This wheel sits low over a fixed hood in a servo gearbox, where height is scarce. Take its lower face as datum.

- Drive comes from an 11-tooth pinion: module 0.3, shift +0.7, 20° pressure angle, 7.05 mm centres, in mesh from below the datum up to height 1.6.
- The hood under it is 5.3 mm across, centred 0.15 mm off the wheel's axis, and rises to 0.35. On it a bush flange 2.8 mm across, top at 0.5, carries the gear.
- It is fixed to a steel pinion whose 8 teeth (module 0.3, shift +0.5) are turned to 2.7 mm diameter from height 0.5 to 1.5, and enter from above.
- Another wheel passes over it at 1.7; the gear floats 0.1 upward.
- Torque up to 109 mN m, about 1,300 rpm, greased. 20,000 a year.

The hood reaches above the wheel's lower face, so the wheel is cupped: a recess 6.2 mm across and 0.5 deep clears it by 0.3 mm at the side. That lets the teeth keep a full 1.5 mm face without raising the gear, and still leaves 0.1 mm below the next wheel with the float taken up.

The centres give 36 teeth with a shift of -0.7, 10.98 mm across. Tooth force is 109 / 5.4 = 20 N, which brass carries over this face. It is turned and hobbed without heat treatment.

Only 1.0 mm of thickness remains at the hub. The hole is broached to the pinion's teeth, so eight flanks carry the torque at roughly 45 MPa. It is 0.04 mm tight over their tips, and countersunk on top to lead the pinion in.

The model, in CadQuery:

```python
"""Second wheel."""

import math
import cadquery as cq

MESH_2 = (0.3, 11, 36, 0.7)
MESH_3 = (0.3, 8, 39, 0.5)
TOPPING = 0.1  # pinions are shifted out and topped, wheels are shifted in
PRESSURE_ANGLE, BACKLASH = 20, 0.01  # with the play of pin and journals, 0.7 degrees of lash at the horn


def pinion(mesh):
    return mesh[0], mesh[1], mesh[3]


def wheel(mesh):
    return mesh[0], mesh[2], -mesh[3]


def tip_d(gear):
    module, count, shift = gear
    return module * (count + 2 + 2 * shift) - (TOPPING if shift > 0 else 0)


def root_d(gear):
    module, count, shift = gear
    return module * (count - 2.5 + 2 * shift)


END_PLAY = 0.1
BRASS_GRIP = 0.04
SINK_ANGLE = 120
SECOND_FACE = 1.5
SECOND_SEAT_D = 2.7
CUP_D = 6.2
CUP_DEPTH = 0.5


def polar(r, angle):
    return r * math.cos(math.radians(angle)), r * math.sin(math.radians(angle))


def teeth(gear, top=None, backlash=BACKLASH):
    """Involute outline with a tooth on +X; top: the diameter that its tips are turned to."""
    module, count, shift = gear
    alpha = math.radians(PRESSURE_ANGLE)
    pitch = module * count / 2
    base, root, tip = pitch * math.cos(alpha), root_d(gear) / 2, (top or tip_d(gear)) / 2
    thick = module * (math.pi / 2 + 2 * shift * math.tan(alpha)) - backlash

    def half(r):
        roll = math.acos(base / max(r, base))
        return math.degrees(thick / 2 / pitch + math.tan(alpha) - alpha - math.tan(roll) + roll)

    radii = [root + (tip - root) * k / 4 for k in range(5)]
    step = 360 / count
    outline = cq.Workplane("XY").moveTo(*polar(root, -half(root)))
    for k in range(count):
        mid = k * step
        rise = [polar(r, mid - half(r)) for r in radii]
        fall = [polar(r, mid + half(r)) for r in radii[::-1]]
        outline = (
            outline.spline(rise[1:], includeCurrent=True)
            .threePointArc(polar(tip, mid), fall[0])
            .spline(fall[1:], includeCurrent=True)
            .threePointArc(polar(root, mid + step / 2), polar(root, mid + step - half(root)))
        )
    return outline.close()


def countersink(d, z, way, angle=90):
    """The cone that a spot drill leaves, d across at height z."""
    depth = d / 2 / math.tan(math.radians(angle / 2))
    return cq.Workplane(obj=cq.Solid.makeCone(d / 2, 0, depth, cq.Vector(0, 0, z), cq.Vector(0, 0, way)))


def wheel_seat(gear, seat_d, grip):
    """The broached hole that is pressed onto a pinion's turned-down teeth."""
    return teeth(gear, top=seat_d - grip)


result = (
    teeth(wheel(MESH_2))
    .extrude(SECOND_FACE)
    .cut(cq.Workplane("XY").circle(CUP_D / 2).extrude(CUP_DEPTH))
    .cut(wheel_seat(pinion(MESH_3), SECOND_SEAT_D, BRASS_GRIP).extrude(SECOND_FACE))
    .cut(countersink(SECOND_SEAT_D + END_PLAY, SECOND_FACE, -1, SINK_ANGLE))
)
```
